An indoor robot's 5 kg battery drops out through its floor plate for replacement, and a cover must close that opening and carry the pack over sills, at up to three times its weight. From the opening's centre: the opening is 164 × 114 mm with 6 mm corners, finger notches 36 mm wide extend it to 208 mm in the long direction, and M5 threads lie at 110 mm along and 26 mm across, in all four quarters. A foam pad of 100 × 100 mm sits between cover and pack. The plate's underside is only 35 mm above the floor, and 1,500 covers are needed a year.

Ground clearance is scarce, so the cover is a flat sheet under the plate: 3 mm mild steel, laser cut and painted against wet floors.

Its middle part, 170 × 120 mm, laps the opening by 3 mm all round. Ears make it 238 mm long and 70 mm wide there, which covers the finger notches and reaches the screws. The inner corners are rounded to 4 mm.

The pack hangs between screws 220 mm apart. Taken as a point load, 49 N gives 49 × 220 / 4 = 2,700 N mm on a section of 120 × 3 mm, or 15 MPa and 0.2 mm of sag. Three times that is 45 MPa, far below the steel's 235. A thinner sheet would carry it too, but would sag more and loosen the foam.

Four 5.5 mm holes take M5 screws from below.

The part in FreeCAD (millimetres):

```python
"""Battery hatch."""

import FreeCAD as App
import Part
from FreeCAD import Vector

CLEAR = {3: 3.4, 4: 4.5, 5: 5.5, 6: 6.6}
BATTERY_W = 160
BATTERY_L = 110
HATCH, HATCH_CORNER, HATCH_LAP, HATCH_T, HATCH_HOLES = (BATTERY_W + 4, BATTERY_L + 4), 6, 3, 3, (220, 52)  # the opening through which the battery comes out


def grid(w, h, x=0, y=0):
    return [(x + i * w / 2, y + k * h / 2) for i in (-1, 1) for k in (-1, 1)]


def corner(solid, point):
    """The upright edge at a point of the plan."""
    middle = Vector(*point, HATCH_T / 2)
    return min(solid.Edges, key=lambda e: e.CenterOfMass.distanceToPoint(middle))


def rounded_plate(w, h, r):
    """A plate centred on the origin, with its upright edges rounded."""
    plate = Part.makeBox(w, h, HATCH_T, Vector(-w / 2, -h / 2, 0))
    return plate.makeFillet(r, [corner(plate, point) for point in grid(w, h)])


def holes(points, d):
    """Round holes, as a list of cylinders to subtract."""
    return [Part.makeCylinder(d / 2, HATCH_T + 2, Vector(x, y, -1)) for x, y in points]


plan = [side + 2 * HATCH_LAP for side in HATCH]
ears = [pitch + 18 for pitch in HATCH_HOLES]
hatch = rounded_plate(*plan, HATCH_CORNER + HATCH_LAP)
hatch = hatch.fuse(rounded_plate(*ears, 9)).removeSplitter()
hatch = hatch.makeFillet(4, [corner(hatch, point) for point in grid(plan[0], ears[1])])
hatch = hatch.cut(holes(grid(*HATCH_HOLES), CLEAR[5]))

result = hatch
Part.show(result)
```
